A coil spring presses each drive wheel of a cleaning robot onto the floor. This part holds the spring's upper end in place under a shelf.

Requirements, measured down from the shelf's underside:
- The shelf is 2 mm steel with a 5.5 mm hole on the spring's axis; an M5 × 10 screw comes down through it.
- The spring is 26 mm outside, of 2.5 mm wire, with closed ends. Its upper end must lie 3 mm below the shelf.
- It is 74.5 mm long with the wheel on level floor, and its lower end swings with the wheel's arm, 17 mm down and 10 mm up.
- It pushes with 125 N on level floor and about 158 N with the wheel fully up.
- The frame leaves a gap of 46 mm along the robot.
- Splash water and grit.
- 600 a year.

The spring must not walk sideways as its lower end swings, so the seat needs a flat to press on and a spigot inside the coils. That is a round part, turned and parted from aluminium 6061 bar, which stands splash water without paint.

The flange is 28 mm across and carries the whole 26 mm coil. It is 3 mm thick, which sets the spring's end where it is asked. Under 158 N the pressure on the wire's ring is below 1 MPa, so strength decides nothing here.

The coil's inside is 26 - 2 × 2.5 = 21 mm. A 20 mm spigot leaves 0.5 mm a side. It reaches 10 mm into the spring, and a 1 mm chamfer leads the coils on.

An M5 thread runs right through. The screw passes 2 mm of shelf and has 8 mm left to grip the 13 mm high seat.

The model, in CadQuery:

```python
"""Spring seat, drawn upside down: z = 0 is the flange's face on the shelf's underside, and +z points down into the spring."""

import cadquery as cq

SEAT = (28, 3, 20, 13)  # spring seat: flange, its thickness, spigot, height

flange, lip, spigot, height = SEAT
result = (
    cq.Workplane("XZ")
    .polyline(
        [
            (2.5, 0),
            (flange / 2, 0),
            (flange / 2, lip),
            (spigot / 2, lip),
            (spigot / 2, height - 1),
            (spigot / 2 - 1, height),
            (2.5, height),
        ]
    )
    .close()
    .revolve(360, (0, 0, 0), (0, 1, 0))
)
```
